- What it does: takes the drive into one step of a tiny servo's reduction train and passes it to the pinion it sits on.
- Driven by a 12-tooth pinion, module 0.15, 20°, profile shift +0.3, at 3.61 centres, for a 3:1 reduction. In the first step a 10-tooth motor pinion drives it at 3.46.
- Carried on a 12-tooth pinion whose teeth are turned down to 1.85 and staked over it. The joint must not slip.
- Turns in a round chamber 5.8 across. The next wheel overlaps it in plan, one level, 0.75, higher.
- Highest load 1.9 mN·m; highest speed 11,100 rpm.
- Our hobs cut module 0.3 and coarser.
- 300,000 a year are needed.

At 300,000 a year, and with teeth too fine for the hobs, a flat wheel is best fine-blanked, with teeth and bore in the same tool. C260 brass strip takes that well.

- A 3:1 step from 12 teeth needs 36. With profile shift -0.3, which balances the pinion's +0.3, the tips measure 5.61 and clear the 5.8 chamber.
- The strip is 0.3 thick. A tooth is about 0.18 wide, 0.6 of the thickness; thicker strip would make the teeth too slender to blank.
- That face is enough: 1.9 mN·m at 2.7 mm is 0.7 N, or 0.7 / (0.3 x 0.15) = 16 MPa before the form factor.
- The bore is a plain 1.82. The carrying pinion's 1.85 teeth bite into it, so wheel and pinion need no alignment.

The model, in CadQuery:

```python
"""Wheel."""

from math import acos, cos, pi, radians, sin, tan
import cadquery as cq

WHEEL = (0.15, 36, -0.3)
PRESSURE_ANGLE = 20
WHEEL_THINNING = 0.02


def tip_d(gear):
    module, teeth, shift = gear
    return module * (teeth + 2 + 2 * shift)


def root_d(gear):
    module, teeth, shift = gear
    return module * (teeth - 2.5 + 2 * shift)


PINION_STUB = 1.85
WHEEL_T = 0.3
WHEEL_GRIP = 0.03


def polar(r, angle):
    return r * cos(angle), r * sin(angle)


def half_tooth(gear, r):
    """Half the angle that a tooth spans at radius r; below the base circle the flank is radial."""
    module, teeth, shift = gear
    pressure = radians(PRESSURE_ANGLE)
    here = acos(min(1, module * teeth / 2 * cos(pressure) / r))
    thickness = module * (pi / 2 + 2 * shift * tan(pressure)) - WHEEL_THINNING
    return thickness / (module * teeth) + tan(pressure) - pressure - tan(here) + here


def toothed(gear):
    """The outline of an involute gear, with a tooth on +X."""
    module, teeth, _ = gear
    root, tip = root_d(gear) / 2, tip_d(gear) / 2
    foot = max(root, module * teeth / 2 * cos(radians(PRESSURE_ANGLE)))
    middle = (foot + tip) / 2
    land, mid, wide = half_tooth(gear, tip), half_tooth(gear, middle), half_tooth(gear, foot)
    step = 2 * pi / teeth

    outline = cq.Workplane("XY").moveTo(*polar(root, -wide))
    for k in range(teeth):
        at = k * step
        if foot > root:
            outline = outline.lineTo(*polar(foot, at - wide))
        outline = (
            outline
            .threePointArc(polar(middle, at - mid), polar(tip, at - land))
            .threePointArc(polar(tip, at), polar(tip, at + land))
            .threePointArc(polar(middle, at + mid), polar(foot, at + wide))
        )
        if foot > root:
            outline = outline.lineTo(*polar(root, at + wide))
        outline = outline.threePointArc(polar(root, at + step / 2), polar(root, at + step - wide))
    return outline.close()


stub_d = PINION_STUB
thickness = WHEEL_T

result = (
    toothed(WHEEL)
    .extrude(thickness)
    .faces(">Z")
    .workplane(origin=(0, 0, 0))
    .hole(stub_d - WHEEL_GRIP)
)
```
